Three of these stand between the magnet and the fixed plate of a small spring-applied brake. They set its working gap and guide its armature. 36,000 are needed a year.

What lies between magnet and fixed plate: a 0.05 mm shim on the magnet, the armature's free stroke of 0.15 mm, the armature at 2.8 mm and a friction disc at 2.5 mm.

Each one is clamped by an M3 screw through it, tightened to 1 N m (about 1.7 kN). One end bears on the magnet round a 3.3 mm hole. The other bears on a mild steel plate round the end of a 3.4 mm slot that is open to the rim.

The armature slides along it in a slot 5.2 mm wide and pushes sideways with about 10 N when the brake slips. The place is dry, with some lining dust.

The length is the sum of what it spans: 0.05 + 0.15 + 2.8 + 2.5 = 5.5 mm. An error here goes straight into a stroke of only 0.15 mm, so the spacer is turned from bright free-cutting steel and then ground to length within 0.01 mm.

It is 5 mm across, which leaves the armature 0.2 mm of play in its slot, with a 3.1 mm bore close round the screw.

Both ends are left square. Beside the open slot only 7.3 mm² of the end bears on the plate, and 1.7 kN puts about 230 MPa on it. A chamfer of 0.3 mm would cut that area to 4 mm² and the end would sink into the mild steel. The pressure is high even so, and the gap should be measured after tightening.

The part in CadQuery (millimetres):

```python
"""Brake spacer. Both ends are square: it sets the brake's gap, and bears with its whole face beside the fixed plate's slot."""

import cadquery as cq

BRAKE_GAP = 0.15
SHIM_T = 0.05
POLE_GAP = BRAKE_GAP + SHIM_T
ARMATURE_T = 2.8
DISC_T = 2.5
POST_D = 5
POST_BORE = 3.1
POST_L = POLE_GAP + ARMATURE_T + DISC_T

result = cq.Workplane("XY").circle(POST_D / 2).circle(POST_BORE / 2).extrude(POST_L)
```
